When a robot's shoulder overruns its range, this part on the arm hits a fixed buffer and ends the swing.

It travels in a ring-shaped gap round the reducer. From the joint's axis the gap runs from radius 57.5 to 74.5. Along the axis it lies between a fixed flange and the arm's face, 11.5 apart; the part moves with the arm.

1. The arm offers two hardened 10 mm pins at radius 66, 14 apart, standing 11 out of its face.
2. The fixed buffers leave 214 degrees free between their faces. The arm needs 185 degrees of travel, and contact 1 to 3 degrees past each end.
3. The buffers fill radius 58 to 73.5.
4. It holds 8.2 kN from drive and weight, and up to 21 kN in a blow, either way round, without damage.
5. Yearly need: 300.

The free angle settles the length. 214 less 185, less 2 degrees of overrun at each end, leaves 25 degrees, about 29 mm at the pins' radius.

The section fills the gap as far as it safely can: radius 58 to 73.5, which matches the buffers' faces, and 11 thick. That leaves 0.5 to the reducer's body, 1 outside and 0.5 over the flange.

It is milled from C45 bar. In a blow of 21 kN the two pins press on their holes with 21,000 / (2 x 10 x 11) = 95 MPa, which this steel bears easily. About 6 mm from the arm's face, it bends the pins to 21,000 x 6 / (2 x 98) = 640 MPa, which hardened steel bears.

Both holes are reamed 0.02 under the pins, so the dog is pressed on and needs no screw, for which the gap has no room. It lies flat on the arm's face, which keeps that lever short.

The part in CadQuery (millimetres):

```python
"""Large stop dog."""

import math
import cadquery as cq

PRESS = 0.02
OD, FLANGE, PCD, BODY, HIGH = 147, 11, 132, 115, 25  # the reducer
PILOT = 2.5
DOG, PIN, APART = 25, 10, 14  # the dog's length in degrees; its two pins
STOP_GAP = 0.5
COLLAR_GAP = 1
LIP = HIGH - PILOT - COLLAR_GAP  # a motor housing's collar ends here
DOG_PINS = [(PCD / 2, side * APART / 2) for side in (-1, 1)]


def arc_band(inner, outer, start, end):
    """A piece of a ring, between two radii and two angles."""
    def polar(r, angle):
        return r * math.cos(math.radians(angle)), r * math.sin(math.radians(angle))

    middle = (start + end) / 2
    return (
        cq.Workplane("XY")
        .moveTo(*polar(inner, start))
        .lineTo(*polar(outer, start))
        .threePointArc(polar(outer, middle), polar(outer, end))
        .lineTo(*polar(inner, end))
        .threePointArc(polar(inner, middle), polar(inner, start))
        .close()
    )


def stop_band(start, end):
    """Dog, buffers and block lie on one ring, between the reducer's body and the collar."""
    return arc_band(BODY / 2 + STOP_GAP, OD / 2, start, end)


thick = LIP + COLLAR_GAP - FLANGE - STOP_GAP
pins = cq.Workplane("XY").pushPoints(DOG_PINS).circle((PIN - PRESS) / 2).extrude(thick)
dog = stop_band(-DOG / 2, DOG / 2).extrude(thick).cut(pins)

result = dog
```
